When a lift raises a reagent cartridge inside a laboratory instrument, fixed pins push the cartridge's own piercers through its foils, and at four pins in each of 800 instruments 3,200 are needed a year. Each pin hangs under a 3 mm steel plate by an M3 x 8 screw through a 3.4 mm hole; measured down from the plate's underside, the cartridge's top stops at 10 mm, and the piercer has to be pushed to 20 mm, inside a 5 mm hole that is 12 mm deep and opens to 8 mm at its mouth. Opening the foils takes about 25 N a pin, but if the lift stalls against one pin alone that pin bears about 210 N (250 N of thrust less 42 N of weight), and traces of reagent or 70% ethanol may reach it.

The pin has to reach 20 mm below the plate and take a stalled lift. It is turned from 8 mm bar in stainless 303, which cuts freely, and passivated against reagent and ethanol.

The upper 9 mm keep the bar's diameter. This shoulder spreads the thrust on the plate round the screw hole, so the screw only holds the pin up. It ends 1 mm above the raised cartridge.

The lower 11 mm are turned down to 4 mm, which leaves 0.5 mm all round in the cartridge's hole. A 1 mm chamfer at the tip helps it into the hole and leaves a 2 mm end face, the weakest section: 210 N / 3.1 mm² = 68 MPa, well below the steel's yield.

The M3 thread is 6 mm deep, and its drilled hole goes 2 mm further so that the tap can run out. It ends within the shoulder and doesn't weaken the thin part.

The model, in CadQuery:

```python
"""Piercing pin. Presses one of the cartridge's piercers through its foil. Drawn upside down: z = 0 is the face against the plate, and the tip points up"""

import math
import cadquery as cq

PIN_SHOULDER, PIN_TIP, PIN_THREAD = (8, 9), (4, 11), 6
EDGE = 0.5
THREADS = {2: (0.4, 1.6, 2.4), 3: (0.5, 2.5, 3.4), 4: (0.7, 3.3, 4.5), 6: (1, 5, 6.6), 2.9: (1.3, 2.4, 3.4), 3.5: (1.6, 2.8, 4.5)}


def blind(d, depth):
    """A tapped hole, drilled deeper than its thread by three pitches, rounded up to a whole millimetre."""
    pitch, drill, _ = THREADS[d]
    thread = cq.Workplane("XY").circle(d / 2).extrude(depth)
    return thread.union(cq.Workplane("XY").circle(drill / 2).extrude(depth + math.ceil(3 * pitch)))


result = (
    cq.Workplane("XY")
    .circle(PIN_SHOULDER[0] / 2)
    .extrude(PIN_SHOULDER[1])
    .union(cq.Workplane("XY").circle(PIN_TIP[0] / 2).extrude(PIN_SHOULDER[1] + PIN_TIP[1]))
    .faces(">Z")
    .edges()
    .chamfer(2 * EDGE)
    .cut(blind(3, PIN_THREAD))
)
```
